Between the spinning blade rows of a vacuum pump stand fixed vanes that pass gas downward. The rotor is one piece, so each ring of vanes comes as two halves pushed in from opposite sides. Three such rings per pump make 6,000 halves a year.

Z is from the underside of the clamped rim, in mm. Two rings clamp the rim outside Ø98.4, together with 1.7 kN; a lip, Ø102.86 inside, surrounds it. The rotor's neck between the rows is Ø65.

The blades run from Ø74 to Ø97. The row below ends at Z−1 and the row above starts at Z3.8. They lie 20° from the disc's plane, upper edge leading, and turn clockwise from above. Keep 1 mm from them. The vanes must lean the other way. High vacuum, no coatings.

Six thousand a year with sixteen vanes each is work for a press tool. I stamp 0.5 mm 5052-H32 sheet, which bends without cracking and needs no coating.

The tool cuts 0.7 mm slots round three sides of each vane, then bends all vanes up at once from their spokes. The spokes are 1.2 mm wide, and the inner bend radius is one sheet thickness. Vanes follow each other every 11°.

They stand at 18°, close to the blades' 20° but leaning the other way. Their tips reach Z2.6 and leave 1.2 mm to the row above.

The outer edge is Ø102.4, so the lip gathers both halves with play. The clamped strip is 2 mm wide and carries about 2.7 MPa. An inner rim, 3 mm wide, ties the spokes together and stays 0.8 mm off the rotor's neck.

The model, in FreeCAD:

```python
"""Lower stator half. Half a disc: each vane is bent up from its spoke, against the lean of the rotor's blades."""

from math import cos, radians, sin
import FreeCAD as App
import Part
from FreeCAD import Vector

TIP_R = 48.5
LOWER = {"root": 37, "vane": 18}
SHEET_T = 0.5
VANES = 16
SLOT = 0.7
SPOKE_W = 1.2
BEND_R = 0.5
BEND_FROM = 0.3
INNER_RIM = 3
STATOR_R = 51.2
FIRST_VANE = -87
VANE_STEP = 11
VANE_TURNS = [FIRST_VANE + k * VANE_STEP for k in range(VANES)]
X = Vector(1, 0, 0)
Z = Vector(0, 0, 1)


def window(stage, inset=0):
    """The flat between two spokes, the first of which lies below the x axis; less a slot on three sides, it is the vane. The rim covers the blades' tip gap."""
    inner, outer = stage["root"] - SLOT + inset, TIP_R - inset
    points = [Vector(inner, 0, 0), Vector(outer, 0, 0)]
    for r in (outer, inner):
        a = radians(VANE_STEP) - (SPOKE_W + inset) / r
        points.append(Vector(r * cos(a), r * sin(a), 0))
    return points


def bend_length(stage):
    return radians(stage["vane"]) * (BEND_R + 0.38 * SHEET_T)


def plate(points):
    return Part.Face(Part.makePolygon(points + points[:1])).extrude(Vector(0, 0, SHEET_T))


def around(shape):
    return [shape.rotated(Vector(0, 0, 0), Z, turn) for turn in VANE_TURNS]


stage = LOWER

near_root, near_tip, *far = window(stage, SLOT)
root, tip = near_root.x, near_tip.x
hinge = Vector(0, BEND_FROM, SHEET_T + BEND_R)
strip = Part.makeBox(tip - root, BEND_FROM, SHEET_T, Vector(root, 0, 0))
bend = max(strip.Faces, key=lambda f: f.CenterOfMass.y).revolve(hinge, X, stage["vane"])
flat = plate([Vector(root, BEND_FROM, 0), Vector(tip, BEND_FROM, 0), *(p - Vector(0, bend_length(stage), 0) for p in far)])
vane = strip.multiFuse([bend, flat.rotated(hinge, X, stage["vane"])]).removeSplitter()

half = Part.makeCylinder(STATOR_R, SHEET_T, Vector(0, 0, 0), Z, 180)
half = half.cut(Part.makeCylinder(stage["root"] - SLOT - INNER_RIM, SHEET_T, Vector(0, 0, 0), Z, 180))
half = half.rotated(Vector(0, 0, 0), Z, -90)
half = half.cut(around(plate(window(stage))))
half = half.multiFuse(around(vane)).removeSplitter()

result = half
Part.show(result)
```
